Above a grinder's rotating drum lid, a pinion walks round a fixed gear in grease. Design the wall that encloses them and keeps concrete dust out.

Measure down from the underside of the steel deck that the wall hangs from. The pinion sweeps a circle of 431.5 mm diameter, from 2 to 41 mm down. The lid's steel track turns at 44.5 mm down and must not be touched. A bought rubber seal is stretched round the outside of the wall and runs on that track; a collar of 446.3 mm bore backs it. The shroud's cover, with a bore of 446.6 mm, also fits round the wall at the deck. Deck, collar and cover are all weldable steel. The wall carries only the seal's squeeze and knocks in handling. Yearly need: 300.

Collar and cover pass over the wall, so its outside is 446 mm. With 3 mm of steel the inside is 440 mm, and the pinion passes at (440 − 431.5) / 2 = 4.2 mm.

The height is 42.5 mm. That covers the teeth, which end at 41 mm, and leaves 2 mm over the turning track. The seal outside closes that gap.

A plain hoop of this size is a strip, laser-cut and rolled, with one seam, whose gap of 0.5 mm must be welded shut against dust. Outside, the weld is ground flush: the collar has only (446.3 − 446) / 2 = 0.15 mm of room all round, and the seal sits across the seam. Turning it from a ring or a tube 446 mm across would waste most of the metal. S235 rolls easily and welds to the deck and the collar, and 3 mm is thick enough for those welds without burning through. The wall has no holes.

The part in build123d (millimetres):

```python
"""Gear guard. z = 0 is its lower edge, and z points up to the deck's underside at 42.5. LID_TOP, TRACK_Z, GEAR_GUARD_Z and DECK_Z are heights above the floor."""

import math
from build123d import *

LID_TOP = 204
SHROUD_T = 3
DECK_Z = 250
GEAR_GUARD_D = 446
WEAR_RING_T = 1.5
TRACK_Z = LID_TOP + WEAR_RING_T
GEAR_GUARD_Z = TRACK_Z + 2


def outline(points, plane=Plane.XY):
    """A face from corners (x, y) or (x, y, radius)."""
    if sum(a[0] * b[1] - a[1] * b[0] for a, b in zip(points, [*points[1:], points[0]])) < 0:
        points = points[::-1]
    with BuildSketch(plane) as sketch:
        Polygon(*[point[:2] for point in points], align=None)
        for x, y, *radius in points:
            if radius and radius[0]:
                fillet(sketch.vertices().sort_by_distance((x, y, 0))[0], radius[0])
    return sketch.sketch


class Rod(BasePartObject):
    """A cylinder between two heights."""

    def __init__(self, d, low, high, mode=Mode.ADD):
        super().__init__(Solid.make_cylinder(d / 2, high - low, Plane.XY.offset(low)), mode=mode)


SEAM = 0.5
d = GEAR_GUARD_D
height = DECK_Z - GEAR_GUARD_Z

with BuildPart() as strip:
    Rod(d, 0, height)
    Rod(d - 2 * SHROUD_T, 0, height, Mode.SUBTRACT)
    revolve(Plane.YZ.rotated((0, 0, 180 - math.degrees(SEAM / d))) * outline([(d / 4, 0), (d, 0), (d, height), (d / 4, height)]), revolution_arc=math.degrees(2 * SEAM / d), mode=Mode.SUBTRACT)

result = strip.part
```
